- Purpose: gives flat, screwed support on top of a round tube that runs along a drone's belly. Three carry an electronics deck; one carries the rear of the battery tray.
- Datum: the tube's axis.
- Tube: 40 mm outside, ±0.15; the piece is slid on from the end and must not need holes in the tube.
- Supported face: flat, 24.4 mm above the axis, with two M3 screws from above, 45 mm apart across the tube.
- The belly's skin lies 25 mm below the axis.
- Worst load: the battery's rear share of 1.7 kg at 7 g in a hard landing, so about 120 N downward, split between the two screw positions.
- Dry, 0 to 40 °C, vibration from the rotors.
- 400 a year.

With no holes allowed in the tube, the piece is a closed ring that is bonded on. The bore is 40.4 mm, which lets the largest tube slide in and leaves an even glue line. A 2 mm wall keeps the ring 2.8 mm clear of the belly's skin.

A bar 54 mm wide and 8 high crosses the top, with its face at 24.4 mm. Fillets join it to the ring.

Each screw position takes 60 N about 7.5 mm outside the ring. On an 8 × 8 mm section that gives 450/85 = 5 MPa, so plastic is enough, and printed PA12 makes ring and bar in one piece without a tool.

Threads cut in nylon would wear and loosen. Each hole therefore has a 4 mm seat, 4 mm deep, for an M3 insert at the top, and a 3.4 mm clearance hole below it for the screw's end.

CAD program (CadQuery, mm):

```python
"""Cradle."""

import cadquery as cq

BOND = 0.1  # glue line
M3_CLEAR = 3.4
INSERT_D = 4
INSERT_L = 4
BACKING_T = 0.61
WALL = 1.5
BELLY = -73.5  # flat keel
FLOOR = BELLY + WALL
TUBE_D = 40
SPIDER_H = 45
SOLE_Z = FLOOR + BACKING_T
KEEL_Z = (SOLE_Z - SPIDER_H / 2) / 2
SADDLE_FOOT = KEEL_Z - SOLE_Z
CRADLE_T, CRADLE_BORE, CRADLE_WALL, CRADLE_BAR = 8, TUBE_D + 4 * BOND, 2, (54, 8)
BOARD_HOLES = 45

wide, high = CRADLE_BAR
bar = cq.Workplane("XY", origin=(0, 0, SADDLE_FOOT - high / 2)).box(wide, CRADLE_T, high)
cradle = (
    cq.Workplane("XZ")
    .circle(CRADLE_BORE / 2 + CRADLE_WALL)
    .extrude(CRADLE_T / 2, both=True)
    .union(bar)
    .edges("|Y")
    .filter(lambda e: 1 < abs(e.Center().x) < wide / 2 - 1 and e.Center().z > 1)
    .fillet(2)
    .faces("<Y")
    .workplane(origin=(0, 0, 0))
    .hole(CRADLE_BORE)
    .faces(">Z")
    .workplane(origin=(0, 0, SADDLE_FOOT))
    .pushPoints([(-BOARD_HOLES / 2, 0), (BOARD_HOLES / 2, 0)])
    .cboreHole(M3_CLEAR, INSERT_D, INSERT_L, depth=high)
)

result = cradle
```
